The front of a robot's hull is closed by a sloping cover of 3 mm aluminium sheet, 464 mm wide, whose two 696 mm long sides press on foam strips but have no screws, and this part keeps one such side straight. Measured along the slope from the front bend, a cross rail lies against the cover's underside from 11 to 41 mm and the deck begins at 696 mm; the hull wall's inner face is 220 mm from the middle, and 60 mm is free below the cover. The foam pushes up with about 0.3 N per mm of length and tolerates 1 mm of unevenness, outdoors in rain; 24 are needed a year.

Half the cover's width in 3 mm sheet has a second moment of only 232×3³/12 = 522 mm⁴, and would bow by some 25 mm under the foam. An upright rib, 4 mm thick and 50 mm deep, has 41,700 mm⁴. It bends 5×0.3×696⁴/(384×70,000×41,700) = 0.3 mm, which the foam takes up.

The rib runs from 55 to 670 mm, so it stops 14 mm behind the rail and 26 mm before the deck. Bending fades toward the ends, so the depth falls from 50 to 12 mm over the last 110 mm at each end, with 60 mm radii at the lower corners.

It is laser cut from 5052, which welds to the aluminium cover. A flat plate needs no bending, and its straight top edge sets the cover's line.

CAD program (CadQuery, mm):

```python
"""Cover rib. Keeps a long edge of the front cover straight on its gasket."""

import cadquery as cq

RIB_T = 4
RIB_H = 50
RIB_SPAN = (55, 670)

start, end = RIB_SPAN
part = (
    cq.Workplane("XY")
    .polyline([(start, 0), (start, -12), (start + 110, -RIB_H), (end - 110, -RIB_H), (end, -12), (end, 0)])
    .close()
    .extrude(RIB_T)
    .edges("|Z")
    .edges("<Y")
    .fillet(60)
)

result = part
```
